In a rodless air cylinder a metal neck, 7 mm thick, travels along an 8 mm slot. Ahead of it the seal belt must leave the slot inward and the steel dust band outward, and the neck must never touch the slot's walls. One part at each end of the neck does all this, 1,600 a year. Distances are from the neck's end face and from the bore's axis. The belt's outer edge falls from 25.5 mm, at 49 mm beyond the face, to 15 mm at 1 mm beyond it. The band's underside rises from 28 mm, at 30 mm beyond the face, to 34.1 mm at 10 mm. These are the corners of both paths before rounding; the band may bend to a 62 mm radius. The end face has two 4 mm holes, 8 mm deep, at 20 and 27 mm from the axis, and a 1.5 mm cross pin meets the outer one 3.5 mm in. Speeds reach 1.5 m/s.

Two strips have to part around one body, so the shape is a wedge, 35 mm long, with its thin end leading. The inner edge follows the belt's slope 0.5 mm outside its path. The outer edge lifts the band and rounds over at 62 mm radius, so the thin steel isn't kinked. The nose corners are rounded too.

At 7.7 mm thick it leaves 0.15 mm to each wall of the slot, while the neck has 0.5 mm. If the carriage wanders, resin touches first. That and the sliding strips call for acetal.

It is moulded flat, parted through its middle plane. Pockets on both sides leave a 2.4 mm web and a 1.9 mm rim, because a solid wedge would sink and warp as it cooled. Draft is 0.6° on the outer walls. The pocket walls have 0.6° too, opening outward, because acetal shrinks onto the cores that form them and would drag along straight walls. Over their depth of 2.65 mm that takes only 0.03 mm off the rim. Two pegs fix its angle in the neck, and the cross pin through the outer one keeps it from pulling out.

CAD program (FreeCAD, mm):

```python
"""Belt separator. A wedge in the slot: its inner edge peels the belt from its seat, and its outer edge lifts the band.

x runs from the middle of the neck, which is 70 mm long (YOKE_L), so the neck's end face is at x = 35.
The bore's axis is at y = 0 with the slot toward -Y, and z = 0 is the middle plane.
"""

import math

import FreeCAD as App
import Part
from FreeCAD import Vector

DRAFT = 0.6  # degrees, on moulded pieces
BAND_U = 28
YOKE_L = 70
PEG_D, PEG_L, PEG_US = 4, 7, (27, 20)  # the first peg, between belt and band, is pinned
PEG_PIN_X = YOKE_L / 2 - 3.5
PEG_PIN_D = 1.5
BELT_TOP_U = 25.5
BELT_DIP = 10.5
BELT_KNEES = (36, 84)
BAND_LIFT, BAND_KNEES, BAND_R = 6.1, (45, 65), 62  # +-233 MPa in hard-rolled strip, which endures about 550 and follows a magnet
SEPARATOR_END, SEPARATOR_W, SEPARATOR_RIM, SEPARATOR_WEB = 70, 3.85, 1.9, 2.4
LEFT = Vector(-1, 0, 0)


def polar(radius, angle):
    return Vector(radius * math.cos(math.radians(angle)), radius * math.sin(math.radians(angle)), 0)


def rounded_outline(corners, inset, z):
    """Arcs (centre, radius, start, end) at corners (a, b) or (a, b, radius), counterclockwise, with the sides moved in by inset."""
    arcs = []
    for before, corner, after in zip(corners[-1:] + corners[:-1], corners, corners[1:] + corners[:1]):
        start = math.degrees(math.atan2(corner[1] - before[1], corner[0] - before[0])) - 90
        end = math.degrees(math.atan2(after[1] - corner[1], after[0] - corner[0])) - 90
        turn = (end - start) % 360
        radius = corner[2] - inset if len(corner) == 3 else 0
        reach = (radius + inset) / math.cos(math.radians(turn / 2))
        centre = Vector(corner[0], corner[1], z) - polar(reach, start + turn / 2)
        arcs.append((centre, radius, start, start + turn))
    return arcs


def closed_wire(arcs):
    """A wire of arcs joined by lines. An arc with no radius is a sharp corner."""
    edges = []
    for (centre, radius, start, end), following in zip(arcs, arcs[1:] + arcs[:1]):
        if radius > 0:
            edges.append(Part.makeCircle(radius, centre, Vector(0, 0, 1), start, end))
        a = centre + polar(radius, end)
        b = following[0] + polar(following[1], following[2])
        if (b - a).Length > 1e-5:
            edges.append(Part.LineSegment(a, b).toShape())
    return Part.Wire(edges)


belt = lambda x: BELT_TOP_U + 0.5 - BELT_DIP * (BELT_KNEES[1] - x) / (BELT_KNEES[1] - BELT_KNEES[0])
(near, far), root, top = BAND_KNEES, YOKE_L / 2, BAND_U + BAND_LIFT - 0.05  # above the metal web on top of the neck, which reaches 33.7 from the axis, so that the band runs on resin
outline = [(root, -top), (near, -top, BAND_R), (SEPARATOR_END, BAND_LIFT * (SEPARATOR_END - near) / (far - near) - top, 1.5),
           (SEPARATOR_END, -belt(SEPARATOR_END), 1.5), (BELT_KNEES[0], -belt(BELT_KNEES[0])), (root, -belt(BELT_KNEES[0]))]
slant = SEPARATOR_W * math.tan(math.radians(DRAFT))
wedge = Part.makeLoft([closed_wire(rounded_outline(outline, 0, 0)),
                       closed_wire(rounded_outline(outline, slant, SEPARATOR_W))], True, True)

# a pocket with round corners, between the neck's side, the band's bend and slope, and the belt's slope
floor = SEPARATOR_WEB / 2
inner = rounded_outline(outline, SEPARATOR_RIM + 1, floor)
bend, bend_r, _, band_side = inner[1]
knee, belt_side = inner[4][0], inner[4][2]
left = root + SEPARATOR_RIM + 1
tangent = bend + polar(bend_r, band_side)
band_slope = math.tan(math.radians(band_side + 90))
belt_slope = math.tan(math.radians(belt_side + 90))
tip_x = (knee.y - tangent.y + band_slope * tangent.x - belt_slope * knee.x) / (band_slope - belt_slope)
tip = Vector(tip_x, knee.y + belt_slope * (tip_x - knee.x), floor)
belt_corner = Vector(left, knee.y + belt_slope * (left - knee.x), floor)
band_corner = Vector(left, bend.y - math.sqrt(bend_r ** 2 - (left - bend.x) ** 2), floor)
bend_start = math.degrees(math.atan2(band_corner.y - bend.y, band_corner.x - bend.x))
pocket_arcs = [(band_corner, 0, 180, bend_start + 360), (bend, bend_r, bend_start, band_side),
               (tip, 0, band_side, belt_side), (belt_corner, 0, belt_side, 180)]
pocket_wires = []
for rise, grow in ((0, 1), (SEPARATOR_W, 1 + slant)):
    pocket_wires.append(closed_wire([(c + Vector(0, 0, rise), r + grow, start, end) for c, r, start, end in pocket_arcs]))
half = wedge.cut(Part.makeLoft(pocket_wires, True, True))  # opens outward, to come off its core
half = half.makeFillet(0.6, [e for e in half.Edges if all(abs(v.Z - floor) < 1e-4 for v in e.Vertexes)])
separator = half.fuse(half.mirror(Vector(0, 0, 0), Vector(0, 0, 1))).removeSplitter()

pegs = [Part.makeCylinder(PEG_D / 2 - 0.1, PEG_L + 1, Vector(root + 1, -u, 0), LEFT) for u in PEG_US]
separator = separator.multiFuse(pegs).removeSplitter()
separator = separator.makeChamfer(0.5, [e for e in separator.Edges if e.CenterOfMass.x < root - PEG_L + 0.01])
pin_hole = Part.makeCylinder(PEG_PIN_D / 2 + 0.15, 2 * PEG_D, Vector(PEG_PIN_X, -PEG_US[0], -PEG_D))

result = separator.cut(pin_hole)
Part.show(result)
```
